- Closes the top of a ceiling robot's hollow base, so that dust and overspray can't get in from above.
- Datum: the base's mounting face, which lies flat against the ceiling rail. Nothing may stand above it.
- Recess in that face: 151 mm across, 4.5 mm deep.
- Opening in the recess floor: 132 mm across, with four notches that reach out to a 147 mm circle.
- Seal on the floor: a rubber ring 150 mm outside and 132 mm inside, 0.8 mm thick when squeezed.
- Threads in the floor: four M3 on a 141 mm circle, at 45° to the base's sides.
- Load: only the seal's pressure. Indoor booth, water-borne paint, IP54.
- 300 a year.

The depth of the recess decides this piece. The squeezed seal takes 0.8 mm and an M3 button head 1.65 mm, which leaves 2.05 mm for the cover. A 2 mm sheet would leave the heads only 0.05 mm below the mounting face. With 1.5 mm they lie 0.55 mm below it, so the base still seats on the rail.

The disc is 150 mm across. It drops into the 151 mm recess with 0.5 mm all round, and still covers the notches by 1 mm when pushed fully to one side. Four 3.4 mm holes take the screws.

Flat DC01 steel, laser cut, needs no tool of its own. Zinc plating protects it from damp booth air. It weighs about 0.2 kg.

The model, in OpenSCAD:

```openscad
// Base cover. z = 0 is its underside, which lies on the seal, 3.7 mm below the base's mounting face; z points up to the ceiling.

$fn = 360;
eps = 0.1;

CLEARANCE = 3.4;  // M3, ISO 273 medium

BASE_COVER_SEAT_D = 151;
BASE_COVER_THICK = 1.5;
BASE_COVER_SCREWS_D = 141;
BASE_COVER_SCREWS_COUNT = 4;
BASE_COVER_SCREWS_START = 45;

module circle_of(d, count, start = 0) {
    for (k = [0 : count - 1])
        rotate([0, 0, start + 360 * k / count])
            translate([d / 2, 0, 0])
                children();
}

difference() {
    cylinder(d = BASE_COVER_SEAT_D - 1, h = BASE_COVER_THICK);

    // Clearance holes
    circle_of(BASE_COVER_SCREWS_D, BASE_COVER_SCREWS_COUNT, BASE_COVER_SCREWS_START)
        translate([0, 0, -eps])
            cylinder(d = CLEARANCE, h = BASE_COVER_THICK + 2 * eps);
}
```
